- Covers the nose of a small site machine between its front wheels.
- Datum: front axle, x forward; the axle is 185 above the ground; y from the middle.
- It lies on two upright plates, at y 155 to 165 on each side. Their upper edge is level, 207 above the axle, and then curves down forward at radius 207 about it.
- M5 threads in both plates at y ±160: at x −130 and −20 on the level part, and at 22° and 55° forward of the top.
- A cross stay 3° forward of the top has M5 threads at y ±48.
- Two mudguards of 3 mm sheet lie on top of the cover, from y 148 outward on each side, and share its screws at x −130, at x −20 and at 22°.
- Behind it, two actuator motors swing forward to x −162.
- The bumper's top edge, at x 172 to 178, is 81 above the axle and slides 50 to each side.
- Rain, mud, stones.
- 150 a year.

Two upright plates already have the shape the cover needs, so the hood only follows them: a level part and then a roll of 207 mm inside radius about the axle. One sheet of 3 mm S235, cut flat and rolled, does this without a seam or a press tool.

The rear edge stops at x −155, which leaves 7 mm to the actuator motors at their most forward. The front edge ends after 62° of arc, above the bumper, so the bumper can slide under it. It stands 9 mm ahead of the bumper's face, 280 mm above the ground, where square corners could cut a shin. So its two corners are rounded to 10 mm, and the edge is deburred. The plates' pointed lower ends reach 7 mm below it, to x 188, and could cut as well. Their designer is asked to round them to 5 mm, which draws them back to x 185, 2 mm behind the hood's edge.

The sheet is 340 mm wide and stands 5 mm past each plate, which hides their edges down to the rounded corners. Between the plates it spans 310 mm. The cross stay holds it down in the middle with two screws. Ten 5.5 mm holes match the threads below. They are drilled square to the curve, so the button heads sit flat.

CAD program (FreeCAD, mm):

```python
"""Hood. z is measured up from the ground, so the front axle lies at z = 185."""

import math
import FreeCAD as App
import Part
from FreeCAD import Vector

WHEEL_R = 185
NOSE_Y = 155
NOSE_T = 10
NOSE_OUT = NOSE_Y + NOSE_T
COVER_T, HOOD_R, HOOD_REAR, HOOD_ANGLE = 3, 207, -155, 62
HOOD_SCREWS_X, GUARD_SCREW_ANGLE, HOOD_SCREW_ANGLE = (-130, -20), 22, 55
STAY_ANGLE = 3
STAY_SCREWS = 48
CORNER_R = 10  # the front corners stand ahead of the bumper, at shin height; the edge is deburred
CLEAR = {3: 3.4, 4: 4.5, 5: 5.5, 6: 6.6, 8: 9, 10: 11, 12: 13}
SIDES = (-1, 1)  # right, left


def polar(length, angle, start=(0, 0)):
    return start[0] + length * math.cos(math.radians(angle)), start[1] + length * math.sin(math.radians(angle))


def xz(point, y=0):
    return Vector(point[0], y, point[1])


def hood_screws(radius):
    """Where the screws of hood and mudguard pierce a skin of that radius, and the way out of it."""
    angles = (GUARD_SCREW_ANGLE, HOOD_SCREW_ANGLE)
    return [((x, WHEEL_R + radius), (0, 1)) for x in HOOD_SCREWS_X] + [(polar(radius, 90 - a, (0, WHEEL_R)), polar(1, 90 - a)) for a in angles]


def stay_screws(radius):
    return [xz(polar(radius, 90 - STAY_ANGLE, (0, WHEEL_R)), s * STAY_SCREWS) for s in SIDES]


def arched(radius, angle, y):
    """The points of a line that runs level and then rolls down round the front axle."""
    end = polar(radius, 90 - angle, (0, WHEEL_R))
    return [
        xz((HOOD_REAR, WHEEL_R + radius), y),
        xz((0, WHEEL_R + radius), y),
        xz(polar(radius, 90 - angle / 2, (0, WHEEL_R)), y),
        xz(end, y),
        xz(polar(4, -angle, end), y),
    ]


HOOD_MID = HOOD_R + COVER_T / 2
HOOD_Y = NOSE_OUT + 5
STAY_WAY = xz(polar(1, 90 - STAY_ANGLE))

outer = arched(HOOD_R + COVER_T, HOOD_ANGLE, -HOOD_Y)
inner = arched(HOOD_R, HOOD_ANGLE, -HOOD_Y)[::-1]
edges = []
for line, ahead in ((outer, inner[0]), (inner, outer[0])):
    edges += [
        Part.LineSegment(line[0], line[1]).toShape(),
        Part.Arc(line[1], line[2], line[3]).toShape(),
        Part.LineSegment(line[3], line[4]).toShape(),
        Part.LineSegment(line[4], ahead).toShape(),
    ]
hood = Part.Face(Part.Wire(edges)).extrude(Vector(0, 2 * HOOD_Y, 0))

cutters = []
front_edge = App.Placement(arched(HOOD_MID, HOOD_ANGLE, 0)[-1], App.Rotation(Vector(0, 1, 0), HOOD_ANGLE))  # in the sheet, at its front edge
for s in SIDES:
    corner = Part.makeBox(2 * CORNER_R, 2 * CORNER_R, 2 * COVER_T, Vector(-CORNER_R, s * HOOD_Y - CORNER_R, -COVER_T))
    corner = corner.cut(Part.makeCylinder(CORNER_R, 2 * COVER_T, Vector(-CORNER_R, s * (HOOD_Y - CORNER_R), -COVER_T)))
    cutters.append(corner.transformed(front_edge.toMatrix()))
for point, way in hood_screws(HOOD_R - 1):
    for s in SIDES:
        cutters.append(Part.makeCylinder(CLEAR[5] / 2, 3 * COVER_T, xz(point, s * (NOSE_Y + NOSE_T / 2)), xz(way)))
for point in stay_screws(HOOD_R - 1):
    cutters.append(Part.makeCylinder(CLEAR[5] / 2, 3 * COVER_T, point, STAY_WAY))

result = hood.cut(cutters)
Part.show(result)
```
